A small camera drone needs a lid for its body, 200 a year, that also carries the lamp and two 5.8 GHz antennas. Measured from its centre (x left, y rear, mm), it rests on four 5 mm posts with M3 threads at (±13.5, ±69); the lamp's hinge shares the two front post screws and has two M2 screws at (±5.5, −53), and the antenna mount has M3 screws at (±12, −16.5). Two antenna leads with plugs up to 2.7 wide come up near y −14 and a 1.4 mm receiver aerial near y −28, all close to the centreline, and in a hard landing the 40 g lamp presses down with about 26 N, acting at most 40 behind the front posts.

Antennas stand just above this lid, so metal or carbon would shade them. Phenolic laminate does not, and routing it from sheet needs no tool.

The outline is 33 × 145 with 3 mm corners, which leaves 1.4 outside the post holes. A thickness of 2.5 is enough for the lamp: 26 N × 40 on the 19.4 mm³ left where the cable slot passes the antenna mount's holes is 54 MPa at most, and the laminate bears 100 or more in bending.

One slot, 8 × 25, lets all three leads through, plugs included. It runs from y −37 to −12 and stays 6.4 clear of the antenna mount's holes. A second slot, 5 × 42, lies further back on the centreline. M3 holes are 3.2 and M2 holes 2.2, and the slot corners have the cutter's 1.5 radius.

CAD program (CadQuery, mm):

```python
"""Top plate."""

import cadquery as cq

CORNER_R = 1.5  # inside corners of routed plates
M2_CLEAR = 2.2
M3_CLEAR = 3.2
BODY_W, BODY_L, BODY_CORNER_R = 33, 145, 3
TOP_T = 2.5
BODY_POST_X, BODY_POST_Y = 13.5, 69
TOP_SLOT = (28, 5, 42)  # y, width, length
CABLE_SLOT = (-24.5, 8, 25)
HINGE_Y = -60
BASE_SCREW_X = 5.5
BASE_SCREW_Y = 7
MOUNT_X = 12
MOUNT_Y = -16.5


def four(x, y):
    return [(x, -y), (-x, -y), (-x, y), (x, y)]


BODY_POSTS = four(BODY_POST_X, BODY_POST_Y)
MOUNT_HOLES = [(side * MOUNT_X, MOUNT_Y) for side in (1, -1)]
BASE_HOLES = [(side * BASE_SCREW_X, HINGE_Y + BASE_SCREW_Y) for side in (1, -1)]

plate = (
    cq.Workplane("XY")
    .rect(BODY_W, BODY_L)
    .extrude(TOP_T)
    .edges("|Z")
    .fillet(BODY_CORNER_R)
)
for y, width, length in (TOP_SLOT, CABLE_SLOT):
    slot = (
        cq.Workplane("XY")
        .center(0, y)
        .rect(width, length)
        .extrude(TOP_T)
        .edges("|Z")
        .fillet(CORNER_R)
    )
    plate = plate.cut(slot)

result = (
    plate.faces(">Z")
    .workplane(origin=(0, 0, TOP_T))
    .pushPoints(BODY_POSTS + MOUNT_HOLES)
    .hole(M3_CLEAR)
    .faces(">Z")
    .workplane(origin=(0, 0, TOP_T))
    .pushPoints(BASE_HOLES)
    .hole(M2_CLEAR)
)
```
